- Purpose: hold one arm gearbox of a hanging robot under its head plate.
- Datum: the gearbox axis. x points outward, y along the axis toward the arm, z up.
- Head plate: flat underside at z 80. Holes for M10 at x −134, −58 and 58, and for 8 mm locating pins at x −112 and 77, all at y −60.
- Gearbox: 146 mm flange seated at y −74, pilot 110 mm across and 26 mm long toward the arm, sixteen M5 screws on a 135 mm circle, the first on the x axis, reaching 12 mm in. Two of their holes, at x −26 and 26 and z −62, also take jack screws from the arm side, which press the gearbox off.
- Arm hub: turns with its face at y −44.
- Stop block: bears on the arm side, with M12 screws at x −88 and z 60, 9 and −42. It is screwed to the head plate too, and so braces the bracket sideways.
- Peak load: 480 N m about the axis and 940 N m sideways, the latter shared with the stop block.
- Dry hall, 180 a year.

Between the gearbox flange at y −74 and the turning hub at y −44 there are 30 mm. A flat plate 28 mm thick fills them and leaves 2 mm of air at the hub. It also covers the whole 26 mm pilot.

Aluminium 6061-T6 milled from plate suits a shape with one thick wall and no ribs. The 110 mm seat and the flange's face are cut in one set-up, so the gearbox stands square to its bore.

The outline follows the gearbox at 88 mm radius, which leaves 33 mm of wall round the bore. Above the bore the flat top leaves 25 mm. Behind it the underside slopes at 22° to the back edge at x −148, long enough for the rear screw and the stop block's threads.

At 480 N m the sixteen screws share 480/0.0675 = 7.1 kN, or 0.44 kN each. The top holds three M10 threads and two reamed pin holes 189 mm apart, which set the arm's direction.

The two jack holes are tapped M5 through all 28 mm. A thread 14 mm deep from the gearbox's side, as in the other fourteen, would leave 14 mm on the arm side with no more than a 4.2 mm core, and the jack screws must enter there. To press the gearbox off, its sixteen screws come out and it is turned by 11.25°, so that the jack screws meet its flange and not the holes in it.

The model, in CadQuery:

```python
"""Shoulder bracket."""

import math
import cadquery as cq


def sin(degrees):
    return math.sin(math.radians(degrees))


def cos(degrees):
    return math.cos(math.radians(degrees))


def tan(degrees):
    return math.tan(math.radians(degrees))


def polar(radius, angles, centre=(0, 0)):
    return [(centre[0] + radius * cos(a), centre[1] + radius * sin(a)) for a in angles]


def circle(radius, count, first=0):
    return polar(radius, [first + 360 * k / count for k in range(count)])


PITCH = {3: 0.5, 4: 0.7, 5: 0.8, 6: 1, 8: 1.25, 10: 1.5, 12: 1.75}
TAP_DRILL = {3: 2.5, 4: 3.3, 5: 4.2, 6: 5, 8: 6.8, 10: 8.5, 12: 10.2}
LEAD = 0.5  # lead-in of seats and spigots
PRESS = 0.03
SHOULDER_R, SHOULDER_DROP = 320, 110
PLATE_T = 30
BRACKET_SCREWS, BRACKET_DOWELS = (186, 262, 378), (208, 397)
BRACKET_IN, BRACKET_T, BRACKET_R, BRACKET_BACK, BRACKET_SLOPE = -46, 28, 88, -148, 22
BRACKET_OUT, BRACKET_TOP = BRACKET_IN - BRACKET_T, SHOULDER_DROP - PLATE_T
BRACKET_MID = BRACKET_IN - BRACKET_T / 2
BRACKET_PINS = [(x - SHOULDER_R, BRACKET_MID) for x in BRACKET_DOWELS]
STOP_SCREWS = [(-88, 60), (-88, 9), (-88, -42)]
GEARBOX_PILOT = 110
GEARBOX_SCREWS = circle(67.5, 16)
JACK_HOLES = (11, 13)  # for jack screws: these two threads go right through the bracket


def sink(places, steps):
    """A round cutter of (diameter, depth) steps at each place."""
    profile = [(0, -steps[0][1]), *[(d / 2, -depth) for d, depth in steps]]
    cutter = cq.Workplane("XZ").polyline(profile).close().revolve(360, (0, 0, 0), (0, 1, 0)).val()
    return places.eachpoint(lambda place: cutter.moved(place), True)


def point(d, depth):
    return [(d, depth), (0, depth + d / 2 / tan(70))]


def dowel_hole(places, d, depth):
    """Reamed tight, above a drilled pilot."""
    return sink(places, [(d - PRESS, 0), (d - PRESS, depth + 1.5), (d - 0.3, depth + 1.5), *point(d - 0.3, depth + 2)])


def tapped(places, size, grip):
    """A thread for a screw that enters by grip; its core is blind."""
    thread = math.ceil(grip + 1.5 * PITCH[size])
    core = point(TAP_DRILL[size], thread + math.ceil(1.7 * PITCH[size]))
    return sink(places, [(size, 0), (size, thread), (TAP_DRILL[size], thread), *core])


def underside(x):
    return -(BRACKET_R + x * sin(BRACKET_SLOPE)) / cos(BRACKET_SLOPE)


# Plate with the gearbox seat
bracket = (
    cq.Workplane("XZ", origin=(0, BRACKET_IN, 0))
    .moveTo(BRACKET_BACK, BRACKET_TOP)
    .lineTo(BRACKET_BACK, underside(BRACKET_BACK))
    .lineTo(-BRACKET_R * sin(BRACKET_SLOPE), -BRACKET_R * cos(BRACKET_SLOPE))
    .threePointArc((0, -BRACKET_R), (BRACKET_R, 0))
    .lineTo(BRACKET_R, BRACKET_TOP)
    .close()
    .moveTo(0, 0)
    .circle(GEARBOX_PILOT / 2)
    .extrude(BRACKET_T)
    .edges("|Y").edges("<X").edges("<Z")
    .fillet(12)
    .faces("<Y")
    .edges(cq.selectors.RadiusNthSelector(1))
    .chamfer(LEAD)
)

outer = cq.Workplane("XZ", origin=(0, BRACKET_OUT, 0))
inner = cq.Workplane(cq.Plane(origin=(0, BRACKET_IN, 0), xDir=(1, 0, 0), normal=(0, 1, 0)))
top = cq.Workplane("XY", origin=(0, 0, BRACKET_TOP))

gearbox_blind = [p for k, p in enumerate(GEARBOX_SCREWS) if k not in JACK_HOLES]
bracket = bracket.cut(tapped(outer.pushPoints(gearbox_blind), 5, 12))
bracket = bracket.cut(
    outer.pushPoints([GEARBOX_SCREWS[k] for k in JACK_HOLES]).circle(5 / 2).extrude(-BRACKET_T)
)  # M5, threaded all the way
bracket = bracket.cut(tapped(inner.pushPoints([(x, -z) for x, z in STOP_SCREWS]), 12, 17))
bracket = bracket.cut(tapped(top.pushPoints([(x - SHOULDER_R, BRACKET_MID) for x in BRACKET_SCREWS]), 10, 16))
bracket = bracket.cut(dowel_hole(top.pushPoints(BRACKET_PINS), 8, 12))

result = bracket
```
